A robot's hand tilts between two cheeks of a fork. A reducer drives and locates it on one side. This part supports the other side, and lets the cables through. One per robot, 150 a year.

Measure inward from the seat on the cheek's outer side. The seat is 78 mm across, round a 54 mm bore that is 7 mm deep. It has four M4 threads on a 66 mm circle. The hand begins 1 mm beyond the cheek, at 8 mm. In it sits a ball bearing 6808 (40 × 52 × 7), from 9 to 16 mm. Its outer ring slides, so its inner ring must be tight on your part.

Cables pass along the axis in a rubber bush that needs a 32 mm hole. The load is about 1 kN across the axis in work and 4 kN in an emergency stop. The part must go in from outside, after the hand is in the fork.

Since it goes in from outside, the bearing has to travel through the cheek with it. The bore is 54 mm and the bearing 52, so it can be pressed on at the bench, and both slide in together.

The shape is a stepped ring. A 76 × 4 mm flange takes the four screws, a pilot 6 mm long centres it in the bore with 0.04 mm of play, and a 43 mm collar sets the bearing's place at 9 mm. The bearing's seat is 40.01 mm, for a light press. All of it is hollow at 32 mm, which leaves a 4 mm wall under the bearing.

That wall is enough, because the bearing sits close to the cheek. With 4 kN at a lever of 6.5 mm, the 43 mm collar sees about 5 MPa. C45 is chosen for a firm seat more than for strength.

It is turned, with pilot and bearing seat in one chucking, so that they run true to each other. The holes are drilled in a jig, and the part is blackened.

The part in CadQuery (millimetres):

```python
"""Trunnion."""

import cadquery as cq

CLEAR = {3: 3.4, 4: 4.5, 5: 5.5, 6: 6.6, 8: 9, 10: 11, 12: 13.5, 16: 17.5}
LEAD = 0.5  # lead-in of seats and spigots
FIT = 0.04  # play of a pilot, taken off the shaft
PRESS = 0.01  # one ring of a thin bearing is so tight (k5 or M6)
NECK_HALF = 28
BEARINGS = {"6816": (80, 100, 10), "6808": (40, 52, 7), "6704": (20, 27, 4)}

TRUNNION_Y = -36
TRUNNION_FLANGE, TRUNNION_PILOT, TRUNNION_BORE, TRUNNION_BOLTS = (76, 4), (54, 6), 32, (66, 4, 4)


def spigot(d, start, end):
    """The (radius, height) points of a cylinder from start up to end, with its lead-in at the end."""
    return [(d / 2, start), (d / 2, end - LEAD), (d / 2 - LEAD, end)]


def trunnion_profile():
    seat, _, width = BEARINGS["6808"]
    shoulder = 1 - NECK_HALF - TRUNNION_Y
    flange, thickness = TRUNNION_FLANGE
    pilot, height = TRUNNION_PILOT
    return [
        (flange / 2 - LEAD, -thickness),
        (flange / 2, -thickness + LEAD),
        (flange / 2, 0),
        *spigot(pilot - FIT, 0, height),
        ((seat + 3) / 2, height),
        ((seat + 3) / 2, shoulder),
        *spigot(seat + PRESS, shoulder, shoulder + width),
        (TRUNNION_BORE / 2, shoulder + width),
        (TRUNNION_BORE / 2, -thickness + LEAD),
        (TRUNNION_BORE / 2 + LEAD, -thickness),
    ]


diameter, count, thread = TRUNNION_BOLTS

result = (
    cq.Workplane("XZ")
    .polyline(trunnion_profile())
    .close()
    .revolve(360, (0, 0), (0, 1))
    .faces("<Z")
    .workplane(origin=(0, 0, 0))
    .polarArray(diameter / 2, 180 / count, 360, count)
    .hole(CLEAR[thread])
)
```
